- Back and sides of an outdoor wall box for an electricity meter; 50,000 a year.
- Datum: centreline x, box's foot y, rear of the back sheet z (mm).
- Screwed to uneven walls; no live part may be exposed behind.
- Top cap: 203 wide inside, roof at y 290.8. Bottom: underside at y 3.7, 200.6 wide to z 60, then 194.
- Five M5 clinch nuts, 6.4 neck, at (±36.5, 153 ± 17.5) and (0, 153); their heads stand 2 behind the sheet. Two pins, 3.5 neck, at (0, 153 ± 10.5). Mounting face at z 4.2.
- Meter supports: inner wall faces at x ±97.3; 4 mm rivets at y 153 ± 35, z 69.5. They take 445 N toward the wall.
- Cover: flanges 198.6 apart inside, from z 74 to 85, to be earthed by touch. It tilts 20° about y 278, z 85.
- Conduit: 44 hole in each side; 22.2, 35 or 50.4 at one place in the back.
- Dies can't set one form within another.

One sheet can make the back and both sides, so I fold it from 1.2 mm galvanised steel in a progressive die.

The mounting face is a platform raised 3 mm, which keeps the nuts' 2 mm heads from standing out behind the back. Five dimples stand 3 mm behind the back and carry the box on an uneven wall. The outer four are pierced 7 mm for screws; the fifth stays closed.

The sides step in 3 mm beyond z 61, which makes room for the cover's flanges within the box's width. A pip 0.8 mm high on each side earths the flange. With the sides' edges square to the back, the gap there is also 0.8 mm: the pip only touches, with nothing to press it, and that is no sure earth. So I bend the edges beyond the step 1.5° out, which sets the pips about 0.3 mm further out, so that they press once the cover is on. The meter supports lean with the edges until the cover springs them back to about x ±97.3. Near the top, the sides' front edges slope back so that the cover can tilt.

The 44 and 22.2 mm slugs are sheared, but for ties 3 mm wide. The dies can't add rings round the back's slug, so those are scored afterwards, down to 0.05 mm between their ties.

CAD program (FreeCAD, mm):

```python
"""Body."""

from math import cos, degrees, pi, radians, sin, tan

import FreeCAD as App
import Part
from FreeCAD import Vector

T = 1.2
BOX_W, BOX_H, FRONT, METER_Y = 203, 292, 85, 153
CLINCH_D = 6.4
JAW_X = 36.5
RECESS_Y = 17.5
PIN_HOLE = 3.5
PIN_Y = 10.5
FLOOR_Y, BODY_TOP, BODY_D, BODY_R = 3.7, 289, 83.2, 1.5
STEP, STEP_Z, STEP_ANGLE = 3, 61, 45  # the sides step in under the cover's flanges
SIDE_X, INNER_X = (BOX_W - T) / 2, BOX_W / 2 - STEP - T
BEND_Z = STEP_Z + STEP / tan(radians(STEP_ANGLE))
PIP_FREE = 1.5  # the sides' edges lean out this many degrees beyond the step, so that the pips press
BODY_LINE = [(SIDE_X, T / 2), (SIDE_X, STEP_Z), (SIDE_X - STEP, BEND_Z), (SIDE_X - STEP + (BODY_D - BEND_Z) * tan(radians(PIP_FREE)), BODY_D)]
PLATFORM_L, PLATFORM_W, PLATFORM_H, PLATFORM_R = 98, 90, 3, 4
DIMPLE_D, DIMPLE_H, DIMPLE_X = 14, 3, 79
DIMPLE_LOW, DIMPLE_HIGH = 29, 262
WALL_SCREWS = [(s * DIMPLE_X, y) for s in (-1, 1) for y in (DIMPLE_LOW, DIMPLE_HIGH)]
DIMPLES = WALL_SCREWS + [(0, DIMPLE_HIGH)]  # the one above the live parts stays closed
FIXINGS = [(s * JAW_X, METER_Y + v * RECESS_Y) for s in (-1, 1) for v in (-1, 1)] + [(0, METER_Y)]
PINS = [(0, METER_Y + v * PIN_Y) for v in (-1, 1)]
WALL_HOLE = 7  # pierced, not left as knockouts; the wall screws' heads close them
KO_H, KO_CRACK, TIE_W = 0.9, 0.04, 3  # knockouts are sheared through but for their ties; the coat seals the crack
TIES = {22.2: 1, 35: 2, 44: 2, 50.4: 3, 7: 1}  # by diameter: 1/2, 1, 1-1/4 and 1-1/2 inch conduit, earth wire; the innermost lets go first
KO_Y, BACK_KO, BACK_RINGS = 44, 22.2, (35, 50.4)
SCORE_FOIL, SCORE_ANGLE = 0.05, 60  # the two rings are scored, not sheared, as a die here can't set one form within another
SCORE_ARC = {d: 360 / TIES[d] - degrees(2 * TIE_W / d) for d in BACK_RINGS}  # from tie to tie
SIDE_KO, SIDE_KO_Z = 44, 31.5  # with a flat for a locknut of 58
SKIRT_H = 14
COVER_W = 201
TUCK = 5.5
SKIRT_Y = BOX_H - SKIRT_H
SWING, RAMP = 20, 5  # the sides' edges slope back under the cap, so that the cover tilts this far and slides down
SWUNG = Vector(SKIRT_Y, FRONT, 0) + App.Rotation(Vector(0, 0, 1), -SWING).multVec(Vector(TUCK, -T - 0.15, 0))
SWING_NOTCH = [*[(y, SWUNG.y + (SWUNG.x - y) * tan(radians(RAMP))) for y in (SWUNG.x - 30, BODY_TOP + 1)], (BODY_TOP + 1, FRONT)]
PIP_D, PIP_H, PIP_Z = 3, COVER_W / 2 - 2 * T - INNER_X, 77  # a bare pip on each side of the body earths the cover's bare flange
RIVET_HOLE = 4.2
RIVET_Y = 35
RIVET_Z = 69.5
ORIGIN, X, Z = Vector(0, 0, 0), Vector(1, 0, 0), Vector(0, 0, 1)


def both_sides(half):
    """A line and its mirror image, as one."""
    return [(-x, z) for x, z in reversed(half)] + half


def rounded(corners):
    """Closed wire through corners, each given as a point and its radius."""
    arcs = []
    for i, (p, r) in enumerate(corners):
        u = (corners[i - 1][0] - p).normalize()
        v = (corners[(i + 1) % len(corners)][0] - p).normalize()
        half = u.getAngle(v) / 2
        reach = r / tan(half)
        middle = p + (u + v).normalize() * (r / sin(half) - r)
        arcs.append((p + u * reach, middle, p + v * reach))
    edges = []
    for i, (start, middle, end) in enumerate(arcs):
        if corners[i][1] > 0:
            edges.append(Part.Arc(start, middle, end).toShape())
        edges.append(Part.LineSegment(end, arcs[(i + 1) % len(arcs)][0]).toShape())
    return Part.Wire(edges)


def strip(line, t, r):
    """Section of a strip that is bent along a centre line, with inside radius r."""
    points = [Vector(x, 0, z) for x, z in line]
    ways = [(b - a).normalize() for a, b in zip(points, points[1:])]
    left, right = [], []
    for p, a, b in zip(points, ways[:1] + ways, ways + ways[-1:]):
        mitre = Vector(-a.z - b.z, 0, a.x + b.x) * (t / 2 / (1 + a.dot(b)))
        turn = a.x * b.z - a.z * b.x
        if turn > 0:
            radii = (r, r + t)
        elif turn < 0:
            radii = (r + t, r)
        else:
            radii = (0, 0)
        left.append((p + mitre, radii[0]))
        right.append((p - mitre, radii[1]))
    return Part.Face(rounded(left + right[::-1]))


def platform(top):
    """The platform's block, with sides that flare out at 45 degrees below its top."""
    sections = []
    for grow in (0, PLATFORM_H):
        x, y = PLATFORM_L / 2 + grow, PLATFORM_W / 2 + grow
        sections.append(rounded([
            (Vector(s * x, METER_Y + v * y, top - grow), PLATFORM_R + grow)
            for s, v in ((-1, -1), (1, -1), (1, 1), (-1, 1))
        ]))
    return Part.makeLoft(sections, True, True)


def slug(d):
    """A knockout's slug, hanging on its ties in a hole of diameter d through sheet that lies on z = 0."""
    disc = Part.makeCylinder(d / 2 - KO_CRACK, T)
    tie = Part.makeBox(TIE_W, TIE_W, T, Vector(d / 2 - TIE_W / 2, -TIE_W / 2, 0))
    disc = disc.multiFuse([tie.rotated(ORIGIN, Z, 90 + i * 360 / TIES[d]) for i in range(TIES[d])])
    disc = disc.common(Part.makeCylinder(d / 2 + KO_CRACK, T)).removeSplitter()
    return disc.translated(Vector(0, 0, KO_H))


def score(d):
    """One arc of the V-groove round a knockout's ring."""
    half = T * tan(radians(SCORE_ANGLE / 2))
    tip = Vector(d / 2, 0, 0)
    section = Part.makePolygon([tip, Vector(d / 2 + half, 0, T), Vector(d / 2 - half, 0, T), tip])
    groove = Part.Face(section).revolve(ORIGIN, Z, SCORE_ARC[d])
    end = Part.makeCone(0, half, T, ORIGIN, Z, 180)  # half a cone rounds off each end
    return groove.multiFuse([
        end.rotated(ORIGIN, Z, 180).translated(tip),
        end.translated(tip).rotated(ORIGIN, Z, SCORE_ARC[d]),
    ])


body = strip(both_sides(BODY_LINE), T, BODY_R).extrude(Vector(0, BODY_TOP - FLOOR_Y, 0))
body.translate(Vector(0, FLOOR_Y, 0))

for z in (T, 0):  # platform, mounting dimples and pips
    forms = [platform(z + PLATFORM_H)]
    for x, y in DIMPLES:
        forms.append(Part.makeCone(DIMPLE_D / 2, DIMPLE_D / 2 + DIMPLE_H, DIMPLE_H, Vector(x, y, T - z - DIMPLE_H)))
    for s in (-1, 1):
        pip = Part.makeCone(PIP_D / 2 + PIP_H, PIP_D / 2, PIP_H, Vector(s * (INNER_X + z), METER_Y, PIP_Z), X * s)
        forms.append(pip.rotated(Vector(s * (SIDE_X - STEP), 0, BEND_Z), Vector(0, 1, 0), s * PIP_FREE))  # it leans with the edge
    if z > 0:
        body = body.multiFuse(forms).removeSplitter()
    else:
        body = body.cut(forms).removeSplitter()

holes = []
for places, d in ((WALL_SCREWS, WALL_HOLE), (FIXINGS, CLINCH_D), (PINS, PIN_HOLE)):
    for x, y in places:
        holes.append(Part.makeCylinder(d / 2, 20, Vector(x, y, -10)))
body = body.cut(holes)

back = App.Placement(Vector(0, KO_Y, 0), App.Rotation())
sides = [App.Placement(Vector(s * BOX_W / 2, KO_Y, SIDE_KO_Z), App.Rotation(Z, Vector(-s, 0, 0))) for s in (-1, 1)]
for places, d in (([back], BACK_KO), (sides, SIDE_KO)):
    for place in places:
        body = body.cut(Part.makeCylinder(d / 2, 2 * T).transformed(place.toMatrix()))
        body = body.fuse(slug(d).transformed(place.toMatrix())).removeSplitter()

for d in BACK_RINGS:
    for i in range(TIES[d]):
        groove = score(d).rotated(ORIGIN, Z, i * 360 / TIES[d])
        body = body.cut(groove.translated(Vector(0, KO_Y, SCORE_FOIL)))

for v in (-1, 1):
    body = body.cut(Part.makeCylinder(RIVET_HOLE / 2, BOX_W, Vector(-BOX_W / 2, METER_Y + v * RIVET_Y, RIVET_Z), X))

notch = Part.makePolygon([Vector(-BOX_W, y, z) for y, z in SWING_NOTCH + SWING_NOTCH[:1]])
body = body.cut(Part.Face(notch).extrude(Vector(2 * BOX_W, 0, 0)))

result = body.removeSplitter()
Part.show(result)
```
